- Wheel centre between a steel axle and an elastic tyre, on a small floor cleaner.
- 400,000 a year.
- Datum: the wheel's middle plane, on the axle.
- Axle: 2.0 mm, with a straight knurl of 2.1 mm. The hub is pressed on and must not slip. The axle ends flush with the wheel's outer face.
- Tyre: 4.5 mm wide. Its bore is 12.5 mm in the middle plane and 11.8 mm at both sides. It should be stretched by about 4% and must not walk off sideways.
- Load: 25 N on the wheel when someone leans on the cleaner. The axle's torque is 10 mN m in use and 52 mN m stalled.
- Dry floors, dust and hair.
- Moulds open in a straight line, without slides.

A tyre that must not walk needs something to sit on besides a plain cylinder. I give the rim a low ridge: 13.0 mm across in the middle, falling to 12.3 at the sides. It fills the tyre's bore and stretches it by 0.5 mm, or 4%.

The ridge also settles the mould. The two halves part at its crest, and each draws straight off along the axle.

Acetal takes a pressed knurl without cracking easily. The bore is 1.98 mm and runs the full 4.5 mm of width, with a lead-in at each end so that the hub can go on either way round. The hub is 4.6 mm across, which leaves 1.3 mm of wall round the bore.

Between hub and rim there is only a middle web, 1.4 mm thick. A solid disc would sink as it cooled and spoil the tyre's seat. The web stands directly under the ridge, where the 25 N comes in.

CAD program (build123d, mm):

```python
"""Drive hub."""

from build123d import *

THIN = 1.4  # the web between hub and rim
WHEEL_W = 4.5
RIM_D = 13
RIM_RIDGE = 0.35
PRESS_D = 1.98
HUB_D = 4.6
ADD = Mode.ADD
CUT = Mode.SUBTRACT


def turned(points, x=0, y=0, mode=ADD, rounds=()):
    """A profile of (radius, z) revolved about the upright at x, y; rounds are (corner's index, radius)."""
    with BuildSketch(Plane((x, y, 0), (1, 0, 0), (0, -1, 0))) as profile:
        with BuildLine():
            Polyline(*points, close=True)
        make_face()
        for index, radius in rounds:
            fillet(profile.vertices().sort_by_distance((*points[index], 0))[0], radius)
    return revolve(profile.sketch, Axis((x, y, 0), (0, 0, 1)), mode=mode)


def bore(d, z0, z1):
    """A hole along Z with a lead-in at each end."""
    turned([(0, z0), (d / 2 + 0.25, z0), (d / 2, z0 + 0.3), (d / 2, z1 - 0.3), (d / 2 + 0.25, z1), (0, z1)], mode=CUT)


rim_r = RIM_D / 2
ridge = RIM_RIDGE
width = WHEEL_W
hub_d = HUB_D
hub_width = WHEEL_W
hole = PRESS_D

half, inner = width / 2, rim_r - ridge - 1.2
side = [(rim_r - ridge, half), (inner, half), (inner - 0.1, THIN / 2), (hub_d / 2 + 0.1, THIN / 2), (hub_d / 2, hub_width / 2), (0, hub_width / 2)]
with BuildPart() as wheel:
    turned([(r, -z) for r, z in side[::-1]] + [(rim_r, 0)] + side, rounds=[(k, 0.4) for k in (2, 3, 5, 7, 9, 10)])
    bore(hole, -hub_width / 2, hub_width / 2)

result = wheel.part
```
